Two vertical 25 mm steel legs of a rolling stand's side frame stand on castors, 420 mm apart between axes, and tend to spread under load because the castors are free to roll. A horizontal member must tie them together 148 mm above the floor and carry one end of a shelf, 49 N, on two lugs welded to its side. It stays in the frame for good, indoors, and 40,000 are made a year.

The tie needs little strength: 49 N at mid-span bends a 25 × 1.2 mm tube to only 49 × 420/4/510 = 10 MPa. S235 tube is therefore ample, and it welds easily to the legs.

Both ends are coped to the legs' 25 mm diameter, so the weld follows a close joint all round. A full cope would run out to feather edges that burn away under the arc. I stop the tube 6 mm short of each leg's axis, which leaves blunt ears as thick as the 1.2 mm wall and a length of 408 mm.

Welding closes both ends, so a 3 mm vent at the middle lets hot gas out. It faces down, out of sight.

The part in OpenSCAD (millimetres):

```openscad
// Side rail. The origin is the middle of its axis, 148 mm above the floor; z is up.

$fn = 96;

TUBE = 25;
WALL = 1.2;
FOOT_Y = 210;
EAR = 6;  // a coped end stops this far from the other tube's axis
VENT = 3;
eps = 0.01;

// A tube along x, hollowed for upright tubes at the copes.
module coped_tube(start, end, copes, wall = WALL) {
    difference() {
        translate([start, 0, 0])
            rotate([0, 90, 0])
                difference() {
                    cylinder(h = end - start, d = TUBE);
                    translate([0, 0, -eps])
                        cylinder(h = end - start + 2 * eps, d = TUBE - 2 * wall);
                }
        for (x = copes)
            translate([x, 0, 0])
                cylinder(h = 2 * TUBE, d = TUBE, center = true);
    }
}

difference() {
    coped_tube(EAR - FOOT_Y, FOOT_Y - EAR, [-FOOT_Y, FOOT_Y]);
    translate([0, 0, -TUBE])
        cylinder(h = TUBE, d = VENT);
}
```
